Under the circuit board of a small robot car, a soft pouch cell lies in a closed tray. Something must keep it from rattling.

- The cell is 34 mm wide and 43 mm long; its upper face lies 1.4 mm below the board. Measure from the middle of its rear end.
- The cell can shift 0.4 mm along its length, and thickens a little with age.
- Two pairs of sharp solder pins stand 1 mm down from the board, 6.6 mm to either side of the middle, and begin 1.4 mm behind the cell's end. The pouch must not reach them.
- A technician changes the cell without tearing its skin.
- 5,000 a year.

A spring force over a wide area, with no hard edge near the pouch, calls for foam. The pad is cut from foam tape on a steel-rule die, which is cheap and exact enough.

It is 2 mm thick and squeezed to the 1.4 mm gap, so it presses the cell down and can still give when the cell swells. Adhesive on one face only holds it to the board, and the cell lifts out freely.

The pad is 22 × 40 mm. It is placed to reach 1 mm past the cell's rear end, which leaves 0.4 mm to the pins. Foam then stands between pouch and pins even when the cell shifts. The corners have a 2 mm radius, so they don't start to peel.

The part in OpenSCAD (millimetres):

```openscad
// Tape pad. Foam that sticks to the board only and presses the cell into its tray; drawn free.
//
// The origin is the middle of the pad's lower face, 19 mm in from the cell's rear end; the upper face sticks to the board.

$fn = 96;

tape = [22, 40, 2];
tape_r = 2;

module pad() {
    linear_extrude(tape[2])
        offset(r = tape_r)
            square([tape[0] - 2 * tape_r, tape[1] - 2 * tape_r], center = true);
}

pad();
```
